Motion-capture cameras follow a small aircraft by three balls on rods.

1. The tracking software expects spheres of 30 mm diameter that throw infrared light back to its source.
2. Each ball sits on the end of a 6 mm wooden rod. The ball's centre lies 3 mm beyond the rod's end, on its axis.
3. The farthest ball is 320 mm from the aircraft's centre, so weight there costs balance and makes the rod swing. Aim for less than 5 g.
4. Loads are slight: its own weight three times over in a landing, and handling.
5. Indoor use. 300 balls a year, with no money for a mould.

A solid nylon ball would weigh about 14 g, so this one has to be hollow. Powder printing makes a closed shell in one piece, without a mould or a seam across the sphere. It is then painted with reflective glass beads.

The shell is 1.2 mm thick, which brings the ball to about 3.5 g and still bears handling.

A socket from below is 12 mm deep, so the rod's end stops 3 mm short of the centre. It is 6.4 mm wide, which leaves 0.2 mm all round for glue, and has its own 1.2 mm wall inside the shell.

Loose powder would stay trapped in the hollow and spoil the weight. A 4.2 mm hole in the socket's floor lets it out, but not by tipping alone. The hole opens near the ball's centre, so with the socket down about 3.7 cm³ of powder stays in the trough round the socket. At some 0.45 g/cm³ that is 1.7 g, which would bring the ball to 5.2 g, over the 5 g aimed for. So the powder is blown out through the hole with a thin air nozzle while the ball is shaken, and each ball is weighed before painting: one well over 3.5 g still holds powder and is blown out again. The rod is wider than that hole, so it still seats on the floor, and nothing shows from outside.

The part in CadQuery (millimetres):

```python
"""Marker ball. A thin shell with a socket from below; the powder leaves through the socket's floor."""

import cadquery as cq

BALL_D, BALL_WALL, BALL_SOCKET = 30, 1.2, 12
ROD_D, ROD_PLAY = 6, 0.4

bore, floor = (ROD_D + ROD_PLAY) / 2, BALL_SOCKET - BALL_D / 2

post = (
    cq.Workplane("XY", origin=(0, 0, 0.7 - BALL_D / 2))
    .circle(bore + BALL_WALL)
    .extrude(floor + BALL_WALL - (0.7 - BALL_D / 2))
)
socket = (
    cq.Workplane("XY", origin=(0, 0, -BALL_D))
    .circle(bore)
    .extrude(floor + BALL_D)
)
outlet = cq.Workplane("XY", origin=(0, 0, floor)).circle(2.1).extrude(-floor)

ball = (
    cq.Workplane("XY")
    .sphere(BALL_D / 2)
    .cut(cq.Workplane("XY").sphere(BALL_D / 2 - BALL_WALL))
    .union(post)
    .cut(socket)
    .cut(outlet)
)

result = ball
```
